Design the middle housing of a flange-mounted servo motor; 6,000 a year. Front face is z = 0, rear face z = 123 mm, y points to the connectors.

- A wound stator, 162.22 mm across, lies from z 27 to 102. It must stay held against 44 N m, and pass its heat, at 100 °C. A 4 mm pin at z 74 on the y side clocks it.
- End shields enter both ends with 162.98 mm spigots, 7 mm long, true to the stator's bore. Each has four M8 screws at (−46, 78) and its quarter turns.
- Mounting bolts at (±70.7, ±70.7) need a 26 mm socket passed along the outside. Stay within 180 mm square.
- On the y side, a 48 × 52 mm connector pedestal centres on z 89, with four M3 on a 34.9 mm square. Its feet, 40.4 × 19.5 mm overall, and an M5 earth screw at x −15.5 need bare metal. Leads, 18 mm wide in a row, leave at z 107 through a bush with 28 mm ears.

The section hardly changes along the length, so I extrude it in 6063-T6 and saw it to 125 mm, which leaves 1 mm to face off each end. It is a cross, 178 mm over its arms, with a waist of 86 mm radius between them; the socket clears that by 100 − 13 − 86 = 1 mm.

The bore is 162 mm, a shrink fit of 0.22 mm. Aluminium outgrows the steel by about 0.15 mm at 100 °C, so 0.07 mm of grip is left. The extruded 160 mm bore stays in front of z 27 as a 1 mm shoulder for the stack. Both ends are faced, to 123 mm overall, and both 163 mm seats finished after the shrink, which would otherwise leave the seats out of round; all are turned on a mandrel in the stator's bore, and so are true to it.

Eight 6.8 mm ports run through the section. They are the core size for M8, so the four used at each end need only tapping, 24 mm deep.

A 25 × 9 mm window, stepped to 28 mm, takes the leads and bush. A milled pad, 42 × 24 mm and 0.3 mm deep, stays unpainted for the earth contacts.

The part in CadQuery (millimetres):

```python
"""Frame. Its front face lies at z = 18 here, so every z is 18 more than in the brief."""

import math
import cadquery as cq

FLANGE_T = 18
SPIGOT_SEAT = 163  # at both ends of the frame, turned true to the stator's bore after the frame is shrunk on
SPIGOT_L = 7
FRAME_END = 141
FRAME_HALF = 89
FRAME_BORE = 162
FRAME_RAW_BORE = 160  # as extruded; the stack stops against what is left of it
ARM_HALF = 56  # above and below
SIDE_HALF = 53.5  # left and right
ARM_CHAMFER = (6, 3.5)  # across, down
WAIST_R = 86
GROOVE_W = 5
GROOVE_AT = 31.5
GROOVE_FLOOR_R = 85.5
SIDE_GROOVES = 9
FLUTE_PITCH = 1.6
FLUTE_R = 0.5
BOLT_AT = (-46, 78)  # repeated by quarter turns
PORT_D = 6.8  # core size of M8
PORT_THREAD = 24
WINDOW = (25, 9)  # lead window under the pedestal
WINDOW_Z = 125
WINDOW_STEP = (28, 1.2)  # takes the ears of the lead bush: length, depth
PIN_Z = 92
EARTH_X = -15.5
EARTH_D = 5
EARTH_PAD = (42, 24, 3.5)  # milled, and left unpainted for the earth lug and the pedestal's feet: width, length, corner
EARTH_PAD_DEPTH = 0.3
POWER_SHELL = (44.5, 34.9, 38.1, 33, 3.7)  # MS3102E24-10P, 1 1/2-18 UNEF
POWER_Z = 107
STACK_Z = 45
FRAME_L = FRAME_END - FLANGE_T


def polar(radius, degrees):
    return (radius * math.cos(math.radians(degrees)), radius * math.sin(math.radians(degrees)))


def quarters(x, y):
    return [(x, y), (-y, x), (-x, -y), (y, -x)]


def corners(wide, long):
    return [(sx * wide / 2, sy * long / 2) for sx, sy in ((1, 1), (-1, 1), (-1, -1), (1, -1))]


def on_front(z=FLANGE_T):
    return cq.Workplane("XY", origin=(0, 0, z))


def on_top(y, z=0):
    """A workplane on the connector side: its x is the motor's, its y points to the shaft."""
    return cq.Workplane(cq.Plane(origin=(0, y, z), xDir=(1, 0, 0), normal=(0, 1, 0)))


BOLTS = quarters(*BOLT_AT)
SPARE_PORTS = quarters(-BOLT_AT[0], BOLT_AT[1])


def cross():
    """The cross. Its upper and lower arms are chamfered."""
    a, b = ARM_HALF - ARM_CHAMFER[0], FRAME_HALF - ARM_CHAMFER[1]
    arms = (
        on_front()
        .polyline([
            (ARM_HALF, b), (a, FRAME_HALF), (-a, FRAME_HALF), (-ARM_HALF, b),
            (-ARM_HALF, -b), (-a, -FRAME_HALF), (a, -FRAME_HALF), (ARM_HALF, -b),
        ])
        .close()
        .extrude(FRAME_L)
    )
    sides = on_front().rect(2 * FRAME_HALF, 2 * SIDE_HALF).extrude(FRAME_L).edges("|Z").fillet(1.5)
    waist = on_front().circle(WAIST_R).extrude(FRAME_L)
    return arms.union(sides).union(waist)


def grooves(places):
    """Grooves in the +x side, at these heights."""
    return (
        on_front()
        .pushPoints([(math.sqrt(GROOVE_FLOOR_R**2 - at**2) + 10, at) for at in places])
        .box(20, GROOVE_W, FRAME_L, centered=(True, True, False))
        .edges("|Z")
        .fillet(1.5)
    )


def flute_points():
    crown = [(GROOVE_AT + GROOVE_W / 2 + FLUTE_PITCH * k, FRAME_HALF) for k in range(1, 10)]
    wall = [(ARM_HALF, FRAME_HALF - ARM_CHAMFER[1] - FLUTE_PITCH * k) for k in range(1, 12)]
    waist = [polar(WAIST_R, 48 - math.degrees(FLUTE_PITCH / WAIST_R) * k) for k in range(9)]
    shelf = [(FRAME_HALF - 1 - FLUTE_PITCH * k, SIDE_HALF) for k in range(1, 13)]
    cheek = [(FRAME_HALF, GROOVE_AT + GROOVE_W / 2 + FLUTE_PITCH * k) for k in range(1, 11)]
    return [p for x, y in crown + wall + waist + shelf + cheek for p in corners(2 * x, 2 * y)]


FRAME_FRONT_BORE = [(SPIGOT_SEAT / 2 + 0.6, FLANGE_T), (SPIGOT_SEAT / 2, FLANGE_T + 1.5), (SPIGOT_SEAT / 2, FLANGE_T + SPIGOT_L + 1),
                    (79, FLANGE_T + SPIGOT_L + 1)]
FRAME_REAR_SEAT = [(SPIGOT_SEAT / 2 + 0.6, FRAME_END), (SPIGOT_SEAT / 2, FRAME_END - 1.5), (SPIGOT_SEAT / 2, FRAME_END - SPIGOT_L - 1),
                   (FRAME_BORE / 2, FRAME_END - SPIGOT_L - 2)]
FRAME_REAR_BORE = [*FRAME_REAR_SEAT, (FRAME_BORE / 2, STACK_Z), (79, STACK_Z)]
POWER_SCREWS = corners(POWER_SHELL[1], POWER_SHELL[1])

# the extrusion: fins at the sides, a flat strip above and below
across = [GROOVE_AT * (2 * k / (SIDE_GROOVES - 1) - 1) for k in range(SIDE_GROOVES)]
frame = cross()
for turn, places in ((0, across), (90, (-GROOVE_AT, GROOVE_AT)), (180, across), (270, (-GROOVE_AT, GROOVE_AT))):
    frame = frame.cut(grooves(places).rotate((0, 0, 0), (0, 0, 1), turn))
frame = frame.cut(on_front().pushPoints(flute_points()).circle(FLUTE_R).extrude(FRAME_L))
frame = frame.cut(on_front().pushPoints(BOLTS + SPARE_PORTS).circle(PORT_D / 2).extrude(FRAME_L))
frame = frame.cut(on_front().circle(FRAME_RAW_BORE / 2).extrude(FRAME_L))

# turned seats and bore
for points in ([*FRAME_FRONT_BORE, (79, FLANGE_T)], [*FRAME_REAR_BORE, (79, FRAME_END)]):
    frame = frame.cut(cq.Workplane("XZ").polyline(points).close().revolve(360, (0, 0, 0), (0, 1, 0)))

for z in (FLANGE_T, FRAME_END - PORT_THREAD):
    frame = frame.cut(on_front(z).pushPoints(BOLTS).circle(8 / 2).extrude(PORT_THREAD))  # M8

# connector side
frame = frame.cut(on_top(FRAME_HALF, WINDOW_Z).slot2D(*WINDOW).extrude(-12))
frame = frame.cut(on_top(FRAME_HALF, POWER_Z).pushPoints(POWER_SCREWS).circle(3 / 2).extrude(-12))  # M3
frame = frame.cut(on_top(FRAME_HALF, PIN_Z).circle(4 / 2).extrude(-12))
frame = frame.cut(on_top(FRAME_HALF, POWER_Z).pushPoints([(EARTH_X, 0)]).circle(EARTH_D / 2).extrude(-12))  # M5
frame = frame.cut(on_top(FRAME_HALF, WINDOW_Z).slot2D(WINDOW_STEP[0], WINDOW[1]).extrude(-WINDOW_STEP[1]))
frame = frame.cut(
    on_top(FRAME_HALF, POWER_Z).rect(EARTH_PAD[0], EARTH_PAD[1]).extrude(-EARTH_PAD_DEPTH).edges("|Y").fillet(EARTH_PAD[2])
)

result = frame
```
